A radio receiver has to be fixed on top of the flight control board of a small quadcopter. It is a sleeved module of 6 × 13 × 2.5 mm and 0.7 g, with no holes or lugs. Its centre goes 10.5 mm behind the board's centre, with the long side across.

The next plate is 6.4 mm above the board. Rotors turning at up to 55,000 rpm shake everything, and the aerial and three thin wires tug at the module in a crash. What you design must not conduct, and a helper should be able to peel the receiver off and replace it. Fitting should take seconds. We build 3,000 aircraft a year with one receiver each.

With nothing on the module to screw or clip to, it has to be stuck on. Double-sided foam tape does that in one move, insulates, gives a little under vibration and can be peeled off again.

The piece is 5 × 12 mm, half a millimetre inside the receiver's outline all round, so no sticky edge is left open to dust. That still gives 60 mm² of adhesive for 0.7 g.

It is 1 mm thick, which lets the foam follow a soft, uneven sleeve. Tape and receiver stand 3.5 mm high together and leave 2.9 mm below the next plate. Die-cutting makes the outline in one stroke, with corners rounded to 0.5 mm.

The part in CadQuery (millimetres):

```python
"""Receiver tape. X forward, Z up; the origin is the middle of its underside, which lies on the board 10.5 behind the board's centre."""

import cadquery as cq

RX_W = 6
RX_L = 13
TAPE_T = 1

result = (
    cq.Workplane("XY")
    .rect(RX_W - 1, RX_L - 1)
    .extrude(TAPE_T)
    .edges("|Z")
    .fillet(0.5)
)
```
